This part joins the two crossed axes of a small humanoid's hip, roll along y and pitch along x, both through the origin (y to the rear, z up), and six are needed a year. It holds a servo 35.8 mm thick in x and 40 wide in y, from z = -13 to 48, whose 28 mm horn may face either way along x; both x faces have M2.5 threads at y ±17, z 26 and y ±11, z 45, and a raised rib, y ±13, up to z 41. At y = 25.5 it is screwed to the roll drive's horn (28 across, pilot 10, eight M2.5 on a 22 circle), at y = -24.5 an M3 screw on the roll axis pulls a bearing's spacer against it, each drive peaks at 6.3 N m, and it must stay within 55 mm of the roll axis and between fork cheeks at x = ±23.

The two roll interfaces are 50 mm apart and the servo is 35.8 mm thick, so a 40 x 50 x 2 tube of 6061-T6 fits both: its 36 mm inside leaves 0.1 mm beside each face. An extruded tube can be out by more than that, so the servo's two seats are skimmed to 36 mm apart, and the screws take up the play. It is sawn, milled and anodised.

The side walls end at z = 9, so the servo slides in from below with its horn on. Both walls have the same rib slot and screw holes, so one block serves either leg. The rear wall takes the horn's pilot and eight screws, each loaded with 6.3 / (8 x 0.011) = 72 N. Eight 5 mm holes in the front wall let a driver reach those screws before the servo goes in.

A 2 mm wall gives an M3 screw only four threads, so the front has a 4.2 mm hole for a pressed-in nut. Both faces end round the roll axis at 15.5 mm radius, just outside the horn. Above that, a cross of 3.5 mm struts braces them. The top corners reach 53 mm from the axis.

The part in FreeCAD (millimetres):

```python
"""Hip block."""

import math

import FreeCAD as App
import Part
from FreeCAD import Vector

WALL = 2  # of all tubes and most sheet
STRUT = 3.5
CORNER = 2  # inside radius of milled windows
FREE = 2.7  # clearance holes M2.5
ACCESS = 5  # hole for a hex driver
SLIP = 0.3  # room round an actuator's rib
RIB, RIB_END = 13, 41
FLANGE_HOLES = [(17, 26), (11, 45)]
HORN_CIRCLE, HORN_FIRST, HORN_PILOT = 22, 22.5, 10
CLINCH_HOLE = 4.2  # for self-clinching nuts M2.5 and M3, and standoffs M2.5
CHEEK = 14.5  # radius round a large horn
HALF, DEEP, TOP, FOOT = 20, 50, 49, 9  # cross block of hip and ankle
HIP_FRONT = -24.5
FAR = 200


def side(x):
    """The plane at x, with y and z as its coordinates; it looks along +x."""
    return App.Placement(Vector(x, 0, 0), App.Rotation(Vector(1, 1, 1), 120))


def front(y):
    """The plane at y, with x and z as its coordinates; it looks along -y."""
    return App.Placement(Vector(0, y, 0), App.Rotation(Vector(1, 0, 0), 90))


def both(points):
    """The points and their mirror images."""
    return [(s * u, v) for u, v in points for s in (-1, 1)]


def shape(points, radius=CORNER, inset=0):
    """A plate with round corners, inset from a convex anticlockwise polygon."""
    corners = [Vector(u, v, 0) for u, v in points]
    arcs = []
    for i, corner in enumerate(corners):
        before = corner - corners[i - 1]
        after = corners[(i + 1) % len(corners)] - corner
        n1 = Vector(-before.y, before.x, 0).normalize()
        n2 = Vector(-after.y, after.x, 0).normalize()
        middle = n1 + n2
        centre = corner + middle * ((radius + inset) / (1 + n1.dot(n2)))
        middle.normalize()
        arcs.append((centre - n1 * radius, centre - middle * radius, centre - n2 * radius))
    edges = []
    for i, arc in enumerate(arcs):
        edges.append(Part.Arc(*arc).toShape())
        edges.append(Part.LineSegment(arc[2], arcs[(i + 1) % len(arcs)][0]).toShape())
    return Part.Face(Part.Wire(edges)).extrude(Vector(0, 0, WALL))


def rect(u0, u1, v0, v1, radius=CORNER):
    return shape([(u0, v0), (u1, v0), (u1, v1), (u0, v1)], radius)


def discs(points, diameter):
    return [Part.makeCylinder(diameter / 2, WALL, Vector(u, v, 0)) for u, v in points]


def lobe(radius, shoulder):
    """The outline of the block: a round end about the origin, whose tangents run to the shoulders."""
    angle = math.atan2(shoulder, HALF) - math.acos(radius / math.hypot(HALF, shoulder))
    u, v = radius * math.cos(angle), radius * math.sin(angle)
    end = Part.Arc(Vector(-u, v, 0), Vector(0, -radius, 0), Vector(u, v, 0)).toShape()
    rim = Part.makePolygon([Vector(u, v, 0), Vector(HALF, shoulder, 0), Vector(HALF, TOP, 0),
                            Vector(-HALF, TOP, 0), Vector(-HALF, shoulder, 0), Vector(-u, v, 0)])
    return Part.Face(Part.Wire([end, *rim.Edges]))


def windows(*cells):
    """Lattice windows; each cell is given by the centre lines of the struts round it."""
    return [shape(cell, CORNER, STRUT / 2) for cell in cells]


def crossed(u0, u1, v0, v1):
    """Four cells round a cross."""
    rim = [(u0, v0), (u1, v0), (u1, v1), (u0, v1)]
    return [[a, b, ((u0 + u1) / 2, (v0 + v1) / 2)] for a, b in zip(rim, [*rim[1:], rim[0]])]


def horn_points():
    """The eight screws of a large horn."""
    angles = [math.radians(HORN_FIRST + 45 * k) for k in range(8)]
    return [(HORN_CIRCLE / 2 * math.cos(a), HORN_CIRCLE / 2 * math.sin(a)) for a in angles]


def horn_face():
    """Pilot hole and screw holes for a Dynamixel horn."""
    return discs([(0, 0)], HORN_PILOT) + discs(horn_points(), FREE)


def case_face():
    """Slot for an actuator's rib and holes for its flange screws."""
    slot = rect(-RIB - SLIP, RIB + SLIP, -FAR, RIB_END + SLIP, 3)
    return [slot] + discs(both(FLANGE_HOLES), FREE)


def cut(body, tools, *planes):
    """Cut the tools out of the body on each of the planes."""
    return body.cut([tool.transformed(plane.toMatrix()) for plane in planes for tool in tools])


disc, rear = CHEEK + 1, HIP_FRONT + DEEP
x = HALF - WALL

# Tube with round ends on its front and rear walls
block = lobe(disc, FOOT - 3).extrude(Vector(0, 0, DEEP)).transformed(front(rear).toMatrix())
block = block.cut(Part.makeBox(2 * x, DEEP - 2 * WALL, 2 * FAR, Vector(-x, HIP_FRONT + WALL, -FAR)))

# Side walls that take the pitch actuator
seats = case_face() + [rect(HIP_FRONT + WALL, rear - WALL, -FAR, FOOT)]
block = cut(block, seats, side(-HALF), side(x))

# Front and rear walls
block = cut(block, windows(*crossed(-x, x, disc, TOP - WALL)), front(HIP_FRONT + WALL), front(rear))
block = cut(block, horn_face(), front(rear))
block = cut(block, discs([(0, 0)], CLINCH_HOLE) + discs(horn_points(), ACCESS), front(HIP_FRONT + WALL))

result = block.removeSplitter()
Part.show(result)
```
